We need the coloured ring that frames the round lid of a robot vacuum cleaner and gives a finger room to lift the lid.

Datum: the robot's axis and the flat deck the ring lies on; the tail is +y. The lid has a radius of 130 mm, its underside is 2.5 mm above the deck and its top 5 mm. Outside, the body's rim starts at radius 140.1. At the nose, the bumper's lip slides 3.5 mm inward over the ring in a knock, with its underside 5.5 mm above the deck.

The deck is 2.5 mm thick. It has four radial slots, 4.5 x 3.3 mm, at radius 133, 55° to each side of nose and tail. At the tail it has an opening of radius 25.3 about (0, 113), cut off straight at y = 122.4. Below it, 8 mm is free.

Fingers reach in daily. The colour differs from the body's. 100,000 a year.

The ring has to fill a 10 mm gap neatly, stay under a moving lip and include a cup for fingers. Moulded ABS does all that in one piece and takes paint well.

It runs from radius 130.5 to 139.5. The top is slightly hollow and falls from 4.2 mm at the lid to 3.4 mm outside, so the bumper's lip clears it by at least 1.3 mm. A groove underneath leaves about 2.5 mm of plastic over it, which limits sink marks under the paint. It stops short of the cup.

The cup has 1.5 mm walls and dips through the deck's opening. Its floor is 5 mm below the lid's underside and runs 6 mm in under the lid's edge, enough for fingertips.

Four 3.05 mm pegs drop into the slots. Since the slots are radial, the ring stays centred however much it shrinks in the mould. The pegs are loose in the slots and only locate the ring; glue between its underside and the deck holds it down.

The model, in FreeCAD:

```python
"""Trim ring. z = 0 is the room's floor; the deck lies at z = 71."""

import FreeCAD as App
import Part
from FreeCAD import Vector
from math import cos, radians, sin, tan


def polar(r, angle, x=0.0, y=0.0):
    return x + r * cos(radians(angle)), y + r * sin(radians(angle))


SIDES = (1, -1)
NOSE, TAIL = -90, 90  # bearings round the body
SHELL = 2.5
DRAFT = 1.0
HEIGHT = 79
TOP_Z = 76
DECK_Z = 71
DECK_UNDER, TOP_UNDER = DECK_Z - SHELL, TOP_Z - SHELL
LID_R = 130
RING_R, RING_Z = (130.6, 139.5), (75.2, 74.4)
RING_PEGS = [polar(133, end + side * 55) for end in (NOSE, TAIL) for side in SIDES]
PEG_D = 3.05
SCOOP_R, SCOOP_Y, SCOOP_WALL = 25, 113, 1.5
SCOOP_FLOOR, SCOOP_FRONT = TOP_UNDER - 5, LID_R - 6  # finger room under the lid's edge

ORIGIN, Z_AXIS = Vector(0, 0, 0), Vector(0, 0, 1)


def outline(*corners):
    """A polygon of (radius, height) in the XZ plane; a third number rounds that corner."""
    points = [Vector(c[0], 0, c[1]) for c in corners]
    bends = []  # start, middle and end of each corner
    for i, corner in enumerate(corners):
        p = points[i]
        if len(corner) < 3:
            bends.append((p, p, p))
            continue
        r = corner[2]
        to_last = (points[i - 1] - p).normalize()
        to_next = (points[(i + 1) % len(points)] - p).normalize()
        half = to_last.getAngle(to_next) / 2
        start = p + to_last * (r / tan(half))
        middle = p + (to_last + to_next).normalize() * (r / sin(half) - r)
        end = p + to_next * (r / tan(half))
        bends.append((start, middle, end))
    edges = []
    for i, (start, middle, end) in enumerate(bends):
        edges.append(Part.LineSegment(bends[i - 1][2], start).toShape())
        if len(corners[i]) > 2:
            edges.append(Part.Arc(start, middle, end).toShape())
    return Part.Face(Part.Wire(edges))


def section(*corners, start=0):
    """A half section (radius, height) to revolve about z from the bearing start."""
    face = outline(*corners)
    face.rotate(ORIGIN, Z_AXIS, start)
    return face


def drafted(r, z0, z1, x, y, draft=DRAFT):
    """A disc extruded from z0 down to z1, narrowing on its way."""
    depth = z0 - z1
    return Part.makeCone(r, r - depth * tan(radians(draft)), depth, Vector(x, y, z0), Vector(0, 0, -1))


def scoop(grow=0.0):
    """The finger scoop: a round hollow that runs in under the lid's edge."""
    floor, front = SCOOP_FLOOR - grow, SCOOP_FRONT - grow
    cone = drafted(SCOOP_R + grow, TOP_Z, floor, 0, SCOOP_Y, 15)
    side = Part.makePolygon([
        Vector(-50, front, TOP_Z),
        Vector(-50, front + 60, TOP_Z),
        Vector(-50, front + 60, floor),
        Vector(-50, front + (TOP_Z - floor) * tan(radians(DRAFT)), floor),
        Vector(-50, front, TOP_Z),
    ])
    return cone.common(Part.Face(side).extrude(Vector(100, 0, 0)))


ring = section(
    (RING_R[0] - 0.1, DECK_Z),
    (RING_R[1], DECK_Z),
    (RING_R[1] - 0.04, RING_Z[1], 0.4),
    (sum(RING_R) / 2, RING_Z[0] - 0.7, 14),
    (RING_R[0], RING_Z[0], 0.4),
).revolve(ORIGIN, Z_AXIS, 360)

# the scoop's cup dips through the deck
cup = scoop(SCOOP_WALL).cut(Part.makeBox(100, 160, HEIGHT - DECK_Z, Vector(-50, 0, DECK_Z)))
body = ring.fuse(cup).removeSplitter()
body = body.cut(scoop())

# cored to an even wall
core = section(
    (RING_R[0] + 1.7, DECK_Z),
    (RING_R[0] + 1.9, DECK_Z + 1.3),
    (RING_R[1] - 2, DECK_Z + 0.8),
    (RING_R[1] - 1.9, DECK_Z),
    start=TAIL + 10,
).revolve(ORIGIN, Z_AXIS, 340)
body = body.cut(core)

pegs = [drafted(PEG_D / 2, DECK_Z + 1.4, DECK_UNDER + 0.2, x, y) for x, y in RING_PEGS]

result = body.multiFuse(pegs).removeSplitter()
Part.show(result)
```
